- Holds vertical cables at the rear of a 19-inch rack, at two levels. One design serves both: 120 a year.
- It spans the rear uprights, whose side flanges are 563 mm apart. Each flange offers two M6 nuts, one 44.45 mm above the other. Datum: the lower nuts.
- The cables hang against a plane 105 mm ahead of the nuts, so that they pass a mains box between the two levels.
- Upper level: fourteen cables of 5 to 12 mm are tied on, and two screen clips take M3 screws 135 and 165 mm right of the middle.
- Lower level: a copper earth bar, 20 mm high, stands behind on two pillars, 14 mm thick and 20 mm long, with M6 bolts 210 mm to either side. A hanger for spare cable takes two M5 screws, 24 mm apart, at the middle.
- Loads: 130 N down from the hanger; a 50 N pull to front or rear on the cables.
- Indoors, 18 to 30 °C.

Cables need a slotted face well ahead of the uprights, so this is a shallow channel with an arm at each end. It is folded from 2 mm DC01, laser cut and zinc plated.

- **Channel:** 26 mm high with 15 mm flanges. A 50 N pull gives 50 × 563 / 4 / 200 = 35 MPa at a slot. A flat strip has a section modulus of only 11 mm³ there, and would fold. The hanger's 130 N acts along the stiff way: 130 × 563 / 4 / 790 = 23 MPa.
- **Flange depth:** the earth bar stands 20 mm off the web, so the flanges stay 7 mm clear of it.
- **Arms:** they reach back to the nuts and widen to take both. With one screw a side, the bar could tip under the cables' weight.
- **Tie slots:** 14 of 14 x 9.5 mm, on a 30 mm pitch, leave 16 mm webs. Three places are left out for the hanger and the earth bar's bolts.
- **Threads:** M5 and M3 clinch nuts. Every bar has all the holes, and gets the nuts for its level.

The model, in build123d:

```python
"""Cross bar. Slotted channel between the rear uprights, for cable ties and the earth bar; its arms widen to take two screws.

The origin is the middle of the web's front face, level with the lower nuts and 105 mm ahead of them; seen from the front, x is to the right, y up and z toward the viewer."""

from build123d import *

U = 44.45
CLEAR = {2.9: 3.2, 3: 3.4, 4: 4.5, 5: 5.5, 6: 6.6, 10: 11, 12: 13.5}
BOLT_EDGE = 12  # from an M5 or M6 screw to the end of its flange
CLINCH = {3: (4.2, 6.3, 1.5), 4: (5.4, 7.9, 2), 5: (6.4, 8.7, 2), 6: (8.7, 11, 4)}  # shank, body, height
WIDTH = 600
DEPTH = 800
FRAME_T = 1.5
THICK_T = 2
REBATE = 15
LIP_X = WIDTH / 2 - REBATE - FRAME_T
UPRIGHT_Y = DEPTH / 2 - 40
SIDE_HOLE_Y = UPRIGHT_Y - 30
INNER_X = LIP_X - THICK_T
CROSS_BAR_H = 26
CROSS_BAR_Y = 225
TIE_PITCH = 30
TIE_SLOTS = 17
TIE_SLOT = (14, 9.5)
BAR_FLANGE = 15  # depth of the flanges along both long edges
BAR_CLIPS = {"pump": (135, 180), "generator": (165, 0)}  # screen clips on the upper cross bar: x of the screw, and turn
STEM_BOLT_X = (-12, 12)
EARTH_BOLT_X = 210


def fold(points, t):
    """Section of a sheet that lies to the left of the line through the points; each bend has an inside radius of t."""
    line = [Vector(p) for p in points]
    ways = [(b - a).normalized() for a, b in zip(line, line[1:])]
    left = [Vector(-w.Y, w.X) for w in ways]
    other = [p + (a + b) * (t / (1 + a.dot(b))) for p, a, b in zip(line, left[:1] + left, left + left[-1:])]
    with BuildSketch() as section:
        Polygon(*line, *other[::-1], align=None)
        for p, q, a, b in zip(line[1:], other[1:], ways, ways[1:]):
            outer, inner = (p, q) if a.cross(b).Z > 0 else (q, p)
            fillet(section.vertices().sort_by_distance(inner)[0], t)
            fillet(section.vertices().sort_by_distance(outer)[0], 2 * t)
    return section.sketch


def channel(w, depth, t):
    """Section of a channel with its back on y = 0 and its flanges toward -y."""
    return fold([(w / 2, -depth), (w / 2, 0), (-w / 2, 0), (-w / 2, -depth)], t)


def tray(w, h, t, sides, ends):
    """A sheet with its outer face on z = 0 and four flanges toward -z, relieved at the corners."""
    relief = 2.5 * t
    extrude(Plane.XZ * channel(w, sides, t), h / 2 - relief, both=True)
    extrude(Plane.YZ * channel(h, ends, t), w / 2 - relief, both=True)


def pierce(points, d, plane=Plane.XY, depth=1000):
    """Round holes, so deep to both sides of the plane."""
    with BuildSketch(plane) as holes:
        with Locations(*points):
            Circle(d / 2)
    extrude(holes.sketch, depth, both=True, mode=Mode.SUBTRACT)


def cut_out(points, size, plane=Plane.XY, depth=1000, r=0):
    """Rectangular openings, so deep to both sides of the plane."""
    with BuildSketch(plane) as openings:
        with Locations(*points):
            RectangleRounded(*size, r) if r else Rectangle(*size)
    extrude(openings.sketch, depth, both=True, mode=Mode.SUBTRACT)


def row(count, pitch):
    return [(k - (count - 1) / 2) * pitch for k in range(count)]


screw, top, relief = CROSS_BAR_Y - SIDE_HOLE_Y, CROSS_BAR_H / 2, 2.5 * THICK_T
with BuildPart() as bar:
    tray(2 * INNER_X, CROSS_BAR_H, THICK_T, BAR_FLANGE, BAR_FLANGE)
    with BuildSketch(Plane.YZ.offset(-INNER_X), Plane.YZ.offset(INNER_X - THICK_T)):
        Polygon((-top, screw - BOLT_EDGE), (top + U, screw - BOLT_EDGE), (top + U, screw + BOLT_EDGE), (top - relief, -BAR_FLANGE), (relief - top, -BAR_FLANGE), align=None)
    extrude(amount=THICK_T)
    pierce([(0, screw), (U, screw)], CLEAR[6], Plane.YZ)
    pierce([(-EARTH_BOLT_X, 0), (EARTH_BOLT_X, 0)], CLEAR[6])
    pierce([(x, 0) for x in STEM_BOLT_X], CLINCH[5][0])
    pierce([(x, 0) for x, _ in BAR_CLIPS.values()], CLINCH[3][0])
    cut_out([(x, 0) for x in row(TIE_SLOTS, TIE_PITCH) if abs(x) not in (0, EARTH_BOLT_X)], TIE_SLOT)

result = bar.part
```
